A hollow-shaft gearmotor sits on a conveyor's drive axle and would spin round it if this part didn't hold its housing to the frame. Taking the axle's centre as datum, the gearbox's flat side has four M8 threads on a 115 mm circle, at 45° to the horizontal, round a hollow shaft 48 mm in diameter that turns. The frame offers a steel cross tube, 50.8 mm square, parallel to the axle: its near face is 179.6 mm away horizontally and its underside 13.2 mm below the axle's centre. Walking plates lie on top of that tube, from its middle away from the axle. Torque is 235 N m in service and 350 N m at starts, either way. Twelve a year.

I use one flat plate of 6.35 mm S235, screwed to the gearbox and welded to the tube, since all of the load lies in its plane.

Round the axle it is a 110 mm square pad with a 52 mm hole, 2 mm clear of the turning shaft, and four 9 mm holes. From there it runs to the tube and meets it on two sides: a 45 mm edge on the near face, and a toe that reaches 45 mm along the underside. The two welds stand at right angles, so a reversing torque doesn't peel a single seam. At the tube the top edge stops 6 mm below the walking plates. Toward the pad it climbs to 17 mm above their underside, but no plates lie there.

At a lever of about 0.2 m, 350 N m becomes 1.75 kN at the tube. Even if the pad took the full 350 N m across two screw holes, its section modulus of 9,360 mm³ would hold it to 37 MPa. From the torque each M8 screw passes on 350 / (4 × 0.0575) = 1.5 kN. Its quarter of the 1.75 kN adds 0.44 kN, at 45° to that on the worst two, which makes 1.9 kN. Laser cutting gives the whole shape with no bend or machining.

CAD program (CadQuery, mm):

```python
"""Torque arm."""

import math
import cadquery as cq

PLATE_6 = 6.35
TUBE = 50.8
CLEAR = {3: 3.4, 4: 4.5, 5: 5.5, 6: 6.6, 8: 9, 10: 11, 12: 14}
CHAIN_Z = 690
RAIL_YS = (-1270, 1670)
SPROCKET_OUT = 85
CHAIN_PITCH = 25.4
CHAIN_PLATE = 21
CHAIN_TOP = 3
SPROCKET_TEETH = 16
CHAIN_R = CHAIN_PITCH / 2 / math.sin(math.pi / SPROCKET_TEETH)
AXLE_Z = CHAIN_Z - CHAIN_TOP - CHAIN_PLATE / 2 - CHAIN_R
AXLE = 30
AXLE_YS = (RAIL_YS[0] - SPROCKET_OUT, RAIL_YS[1] + SPROCKET_OUT)
DECK = 900
DECK_Z = 649
DECK_YS = (-700, 200, 1100)
TIE_YS = [DECK_YS[0] + (k - 0.5) * DECK for k in range(4)]
TORQUE_CIRCLE = 115
TORQUE_PAD = 110
TORQUE_TOE = (45, 15)  # length and depth of the toe that is welded under the first tie

root, top, half = AXLE_YS[0] - TIE_YS[0] + TUBE / 2, DECK_Z - AXLE_Z - 6, TORQUE_PAD / 2
toe, under = root - TORQUE_TOE[0], DECK_Z - TUBE - AXLE_Z

arm = (
    cq.Workplane("XY")
    .polyline([
        (root, top),
        (root, under),
        (toe, under),
        (toe, under - TORQUE_TOE[1]),
        (root, -half),
        (half, -half),
        (half, half),
        (-half, half),
    ])
    .close()
    .extrude(PLATE_6)
    .edges("|Z")
    .fillet(3)
    .faces(">Z")
    .workplane(origin=(0, 0, 0))
    .hole(AXLE + 22)
    .faces(">Z")
    .workplane(origin=(0, 0, 0))
    .polarArray(TORQUE_CIRCLE / 2, 45, 360, 4)
    .hole(CLEAR[8])
)

result = arm
```
